- Holds a sealing heater and the flat air bag that presses it down, inside a vacuum lid.
- Datum: centre of this part's top face. Lugs at both ends bear on that face from 215 mm outward, with M5 threads at 227 mm, 15 mm to each side of the centre line. Two lid ribs bear on it at 65 mm to each side.
- The air bag lies below: 366 × 51 mm, 5 mm thick when flat. Its M10 × 1 nipple comes up through the centre. Inflated, it pushes with 1.05 kN over a length of 319 mm.
- The heater, up to 40 mm wide, moves down 10 mm. It hangs on two 8 mm guide bolts, 190 mm to each side. Their 10 mm steps must land on this part to end the stroke. Return springs, 13 mm across, stand on it.
- Room: 474 × 62 mm.
- Damp, with meat juice; 500,000 strokes.
- 1200 a year.

The bag pushes this part up against ribs and lugs, so it bends between them, over 215 − 65 = 150 mm. The load is 1050/319 = 3.3 N/mm, and the moment 3.3 × 150²/8 = 9300 N·mm. A flat 2 mm strip, 56 mm wide, would see 9300/37 = 250 MPa and stay bent. With a 20 mm flange along each edge the section has about 420 mm³, and the stress falls to 22 MPa.

The flanges point down and also house the bag. They stand 52 mm apart inside, 0.5 mm clear of it on each side, and reach 18 mm down. At full stroke the bag is 15 mm high, so its swollen edges stay covered.

The guide holes are 8.4 mm: free for the 8 mm bolts, too small for their 10 mm steps. The nipple has a 10.5 mm hole, the four M5 screws 5.5 mm holes.

The channel is 470 mm long, laser-cut from 2 mm stainless steel 304 and folded twice.

The part in CadQuery (millimetres):

```python
"""Heater carrier."""

import cadquery as cq

CARRIER = (470, 56, 20)
CARRIER_T = 2
CARRIER_BOLT_X = 227
CARRIER_BOLT_Y = 15
GUIDE_X = 190
GUIDE_HOLE_D = 8.4
M5, M10_FINE = (5, 0.8), (10, 1)  # ISO 261
CLEARANCE = {M5: 5.5, M10_FINE: 10.5}  # ISO 273
BOTH = (-1, 1)

length, width, height = CARRIER

inside = (
    cq.Workplane("XY", origin=(0, 0, -height))
    .box(length, width - 2 * CARRIER_T, height - CARRIER_T, centered=(True, True, False))
    .edges("|X and >Z")
    .fillet(CARRIER_T)
)

part = (
    cq.Workplane("XY", origin=(0, 0, -height))
    .box(length, width, height, centered=(True, True, False))
    .edges("|X and >Z")
    .fillet(2 * CARRIER_T)
    .cut(inside)
)

part = (
    part.faces(">Z")
    .workplane(origin=(0, 0, 0))
    .rarray(2 * CARRIER_BOLT_X, 2 * CARRIER_BOLT_Y, 2, 2)
    .hole(CLEARANCE[M5])
    .faces(">Z")
    .workplane(origin=(0, 0, 0))
    .pushPoints([(s * GUIDE_X, 0) for s in BOTH])
    .hole(GUIDE_HOLE_D)
    .faces(">Z")
    .workplane(origin=(0, 0, 0))
    .hole(CLEARANCE[M10_FINE])
)

result = part
```
